- This piece shuts the right side of a small round camera drum and carries the end of its pitch axle.
- Measure along the pitch axis, x = 0 in the middle, right negative.
- Drum: rim at x = -12.4, 52 mm outside, 49 mm bore.
- Camera inside: flat face at x = -11.5, two M2 threads at 14 mm behind the axis and 8 mm above and below it.
- Axle: a dowel pin, 3 x 18 mm, which must run true with the drum. It ends in a bearing whose inner ring starts at x = -26.3.
- Fork arm: inner face at x = -25.5; nothing but the axle may touch it.
- Load: 3.5 N in hard turns, shared with a motor on the other side.
- It has to come off to change the camera.
- 200 a year, outdoors.

The axle must be true to the drum, so its hole and the spigot that centres the cover are turned on one axis, in 6061, and the hole is reamed.

The spigot is 48.9 mm across in the 49 mm bore, with a small lead-in. The plate is 2 mm thick and rests on the camera's face. Its 52 mm flange then stays 0.1 mm off the drum's rim, so the two M2 x 6 screws clamp the camera and don't bend the cover.

An 8 mm boss reaches out to x = -25. That leaves 0.5 mm to the fork and 1.3 mm to the bearing's ring. With the plate it gives the pin a 13.5 mm seat, four and a half diameters, which keeps it square. The hole is 3.02 mm, a slip fit, so the pin can be set after the rest is tight. The load is slight: 1.8 N at the bearing.

To change the camera, the drum has to leave the fork before the cover comes off: the spigot sits 0.9 mm deep in the drum, but the boss meets the fork after 0.5 mm. For that the pin and the motor's screws must come out, and so must the brass bush that centres the motor in the other arm, as it reaches 2.5 mm into the motor. Retaining compound would hold the pin for good. So the boss has an M2 thread through its front wall at x = -19, for an M2 x 3 set screw with a flat point and a touch of low-strength thread locker. The screw pushes the pin less than 0.02 mm off the axis.

Two changes are asked of the neighbours' designers. The pin must be 3 x 20 mm instead of 3 x 18, so that about 2 mm stands out beyond the bearing's ring to pull it by; that still leaves 1.2 mm to the shell around the fork. It goes dry through the ring, so it is made to h8, as m6 would be a press fit there. A flat 0.3 mm deep and 3 mm long, with its middle 7.5 mm from the pin's inner end, keeps the screw's mark from catching in the ring. The bush needs a dab of silicone under its flange in place of glue, so that it pulls out too. The drum then slides forward out of the fork, and the cover comes off.

CAD program (FreeCAD, mm):

```python
"""Carrier cover."""

import FreeCAD as App
import Part
from FreeCAD import Vector

LEAD_IN = 0.3
PITCH_LENGTH = 12
LINK_IN = 25.5
AXLE = (3, 20)
CARRIER_R = 26
CARRIER_WALL = 1.5
CARRIER_FACE = LINK_IN - PITCH_LENGTH
CAMERA_HOLES = [(14, -8), (14, 8)]


def rounds(places, d, span, axis):
    """Cylinders along an axis, at places given in the two other coordinates."""
    start, length = min(span), abs(span[1] - span[0])
    if axis == "x":
        return [Part.makeCylinder(d / 2, length, Vector(start, a, b), Vector(1, 0, 0)) for a, b in places]
    return [Part.makeCylinder(d / 2, length, Vector(a, start, b), Vector(0, 1, 0)) for a, b in places]


def turned(rows):
    """Revolves (radius, place) rows about the x axis."""
    points = [Vector(h, 0, r) for r, h in rows]
    section = Part.Face(Part.makePolygon(points + points[:1]))
    return section.revolve(Vector(0, 0, 0), Vector(1, 0, 0), 360)


SPIGOT_R, BOSS_END, AXLE_SEAT = CARRIER_R - CARRIER_WALL - 0.05, 0.5 - LINK_IN, AXLE[0] + 0.02  # the boss stays clear of the fork and of its bearing
COVER_ROWS = [(SPIGOT_R - LEAD_IN, 2 - CARRIER_FACE), (SPIGOT_R, 2 - CARRIER_FACE - LEAD_IN), (SPIGOT_R, 1 - CARRIER_FACE), (CARRIER_R, 1 - CARRIER_FACE),
              (CARRIER_R, -CARRIER_FACE), (4, -CARRIER_FACE), (4, BOSS_END + 0.5), (3.5, BOSS_END)]

cover = turned([(AXLE_SEAT / 2, COVER_ROWS[0][1]), *COVER_ROWS, (AXLE_SEAT / 2, BOSS_END)])
cover = cover.cut(rounds(CAMERA_HOLES, 2.4, (-CARRIER_FACE, COVER_ROWS[0][1]), "x"))
cover = cover.cut(rounds([(-19, 0)], 1.6, (-5, 0), "y"))  # tapped M2, for the set screw that holds the axle

result = cover
Part.show(result)
```
